A robot's 0.9 kg screen head hangs on a tilt shaft by this one piece. Its base lies on the back of a flat aluminium frame, which has M3 nuts 20 mm left and right and 13 mm above and below the shaft's line. The shaft runs across, 67.5 mm behind the back of that frame, which is 1.5 mm thick. Each shaft end has a shoulder 31.5 mm from the middle, then a tongue 1.8 mm long, with two flats 5 mm apart on the 8 mm round and an M3 thread in its end. A neck 59 mm wide turns between. The head's rear shell, 40.5 mm behind the frame's back, has slots 33 x 3 mm to pass through. A slipping clutch limits the torque to 1.5 N m. Heads are fitted complete, from the front; 2,000 a year.

The piece must reach past the neck on both sides and turn with the shaft without play. A U of 2 mm DC01 steel does that: laser cut, two ears bent up, zinc plated. Its ears stand 63 mm apart inside, 2 mm clear of the neck on each side.

Each ear ends in an open slot 5.2 mm wide, so the finished head slides onto the tongues from the front. The sheet is 0.2 mm thicker than the tongue is long, so a screw and washer clamp the ear against the shoulder and take up the play.

If one ear took all 1.5 N m on the slot's sides, the forces at the ends of the tongue's 6.2 mm flats would be 1500/6.2 = 240 N. On a prong about 7.8 mm wide, acting 7.1 mm above its root, that gives about 85 MPa, below the steel's yield.

The ears are 40 mm wide at the base for stiffness, and narrow to about 20 mm so that they pass the shell's slots.

CAD program (build123d, mm):

```python
"""Head bracket."""

import math
from build123d import *

SHEET, BEND_R = 2, 2  # this piece's steel sheet, and the inside radius of its bends
CLEAR_M3 = 3.4
SHAFT_D = 8
TONGUE = 5
EAR_X = 31.5
PIVOT_Y, PIVOT_DEPTH = 9.5, 79
FRAME_Z = -10
FRAME_T = 1.5
EAR_W, EAR_SCREWS = 40, [(x, PIVOT_Y + y) for x in (-20, 20) for y in (-13, 13)]
SIDES = (-1, 1)


def sin(degrees):
    return math.sin(math.radians(degrees))


def cos(degrees):
    return math.cos(math.radians(degrees))


def shaped(*corners):
    """A flat outline through (x, y) and (x, y, radius of that corner)."""
    with BuildSketch() as flat:
        with BuildLine():
            Polyline(*[c[:2] for c in corners], close=True)
        make_face()
        for x, y, *radius in corners:
            if radius:
                fillet(flat.vertices().sort_by_distance((x, y, 0))[0], radius[0])
    face = flat.face()
    return face if face.normal_at().Z > 0 else -face


def both_sides(*corners):
    """The corners of an outline's right half, and their mirror images."""
    return [*corners, *[(-c[0], *c[1:]) for c in corners[::-1]]]


def flange(at, turn, width, angle, outline, thick=SHEET, radius=BEND_R):
    """A bend and the flange beyond it. The bend begins at the sheet's edge, at (x, y), and runs out toward turn; a positive angle folds up. outline: x across, y from the bend on."""
    root = Plane(origin=(*at, 0), x_dir=(sin(turn), -cos(turn), 0), z_dir=(0, 0, 1))
    hinge = Axis(root.from_local_coords((0, 0, thick + radius if angle > 0 else -radius)), root.x_dir * math.copysign(1, angle))
    edge = Face(Wire.make_polygon([root.from_local_coords((x, 0, z)) for x, z in ((-width / 2, 0), (width / 2, 0), (width / 2, thick), (-width / 2, thick))]))
    leg = Solid.extrude(Location(root) * outline, (0, 0, thick)).rotate(hinge, abs(angle))
    return [Solid.revolve(edge, abs(angle), hinge), leg]


axis, slot = PIVOT_DEPTH + FRAME_Z - FRAME_T - SHEET - BEND_R, TONGUE / 2 + 0.1
ear = shaped(*both_sides((EAR_W / 2, 0), (EAR_W / 2, 8, 5), (11, 40, 10), (10, axis + 8, 4), (slot + 1, axis + 8), (slot, axis + 6.5), (slot, axis - SHAFT_D / 2, 0.6)))
with BuildPart() as bracket:
    with BuildSketch():
        Rectangle(2 * (EAR_X - BEND_R), EAR_W)
        Circle(11, mode=Mode.SUBTRACT)
        with Locations(*[(x, y - PIVOT_Y) for x, y in EAR_SCREWS]):
            Circle(CLEAR_M3 / 2, mode=Mode.SUBTRACT)
    extrude(amount=SHEET)
    for side in SIDES:
        add(flange((side * (EAR_X - BEND_R), 0), 90 - 90 * side, EAR_W, 90, ear))

result = bracket.part
```
